At each end of a gantry robot's beam a hydraulic buffer catches the carriage, and this piece holds the buffer. It mounts on the outer face of the beam's end plate, which has four M12 threads 20 mm to each side of the buffer's vertical plane, 75 and 120 mm above the beam's mid-height. The plate's top edge is at 162 mm. The buffer is 50 mm in diameter with an M12 stud 14 mm long; its axis lies at 197.4 mm, it points inward over the beam, and its base sits in the plane of the plate's outer face. A crash pushes it outward with 54 kN. Rental customers will cause such crashes, and 200 pieces a year are required.

The force acts above the screws, so the block tries to tip off the end plate about its lower edge. I carry the foot down to 50 mm above mid-height for leverage. The moment is 54 × 147.4 = 7.96 kNm, and the upper two screws take about 50 kN each, which calls for class 12.9.

The foot is 63.5 mm thick. The screws get a 48 mm grip, long enough to hold preload under shock, and their heads sink below the surface.

Above 170 mm the block steps back to a post 32 mm thick and 76.2 mm wide. At the step, 54 kN × 27.4 mm gives 114 MPa, a third of what S355 yields at. The M12 thread for the buffer is 18 mm deep and stays blind.

The block is sawn from bright flat bar, so only the step and holes are milled.

CAD program (build123d, mm):

```python
"""Stop block. Its post carries the end buffer."""

from itertools import product as every
from types import SimpleNamespace as Sizes
from build123d import *

LEFT = (-1, 0, 0)
RIGHT = (1, 0, 0)
HANGING = (Align.CENTER, Align.CENTER, Align.MAX)


def both(size, about=0):
    return about - size, about + size


def spots(way, xs, ys, zs):
    """A grid of screw seats that look along way."""
    lists = [v if isinstance(v, (list, tuple)) else [v] for v in (xs, ys, zs)]
    return [Plane(point, z_dir=way).location for point in every(*lists)]


def raised(seats, height):
    return [seat * Pos(0, 0, height) for seat in seats]


PITCH = {3: 0.5, 4: 0.7, 5: 0.8, 6: 1, 8: 1.25, 10: 1.5, 12: 1.75, 16: 2, 20: 2.5}
CLEARANCE = {3: 3.4, 4: 4.5, 5: 5.5, 6: 6.6, 8: 9, 10: 11, 12: 13.5, 16: 17.5, 20: 22}
COUNTERBORE = {6: 11, 8: 15, 10: 18, 12: 20, 16: 26}
BEAM_UNDERSIDE = 1750
BEAM_H = 304.8
BEAM_TOP, BEAM_Z = BEAM_UNDERSIDE + BEAM_H, BEAM_UNDERSIDE + BEAM_H / 2
STOP_L = 63.5
STOP_W = 76.2
STOP_POST = 32
STOP_GRIP = 48
STOP_LOW, STOP_STEP, STOP_HIGH = 50, 170, 245
STOP_BOLTS = spots(RIGHT, 0, both(20), (75, 120))
GUIDE_35 = Sizes(rail_w=34, rail_h=29, pitch=80, screw=8, sunk=12, height=48, width=100, body=80, length=112, gap=7.5, flange=18, across=82, along=62, bolt=10)
DATUM_H = 3  # the guide blocks sit this deep in the carriage's underside
RAIL_SEAT_H = 21
A1_RAIL_Z = BEAM_TOP + RAIL_SEAT_H
CARRIAGE_T = 36
CARRIAGE_TOP = A1_RAIL_Z + GUIDE_35.height + CARRIAGE_T - DATUM_H
END_BUFFER = Sizes(d=50, l=195, stroke=70, stud=12, stud_l=14, rod=14, button=28, button_l=12)
DOG_STRIKE = 57
A1_BUFFER = spots(LEFT, 0, 0, CARRIAGE_TOP - DOG_STRIKE - BEAM_Z)


def block(xs, ys, zs, mode=Mode.ADD):
    with Locations((min(xs), min(ys), min(zs))):
        Box(abs(xs[1] - xs[0]), abs(ys[1] - ys[0]), abs(zs[1] - zs[0]), align=Align.MIN, mode=mode)


def drill(seats, d, depth):
    """Holes that go down from the seats."""
    with Locations(*seats):
        Cylinder(d / 2, depth, align=HANGING, mode=Mode.SUBTRACT)


def tap(seats, d, depth):
    """Blind threads; the core hole goes three pitches further."""
    drill(seats, d, depth)
    drill(seats, round(d - PITCH[d] + 0.01, 1), depth + 3 * PITCH[d])


def clear(seats, d, grip, sunk=0):
    """Clearance holes that rise from the seats, with a counterbore above the grip."""
    drill(raised(seats, grip), CLEARANCE[d], grip)
    if sunk:
        drill(raised(seats, grip + sunk), COUNTERBORE[d], sunk)


with BuildPart() as stop:
    block((0, STOP_L), both(STOP_W / 2), (STOP_LOW, STOP_HIGH))
    block((STOP_POST, STOP_L), both(STOP_W / 2), (STOP_STEP, STOP_HIGH), Mode.SUBTRACT)
    clear(STOP_BOLTS, 12, STOP_GRIP, STOP_L - STOP_GRIP)
    tap(A1_BUFFER, END_BUFFER.stud, END_BUFFER.stud_l + 4)

result = stop.part
```
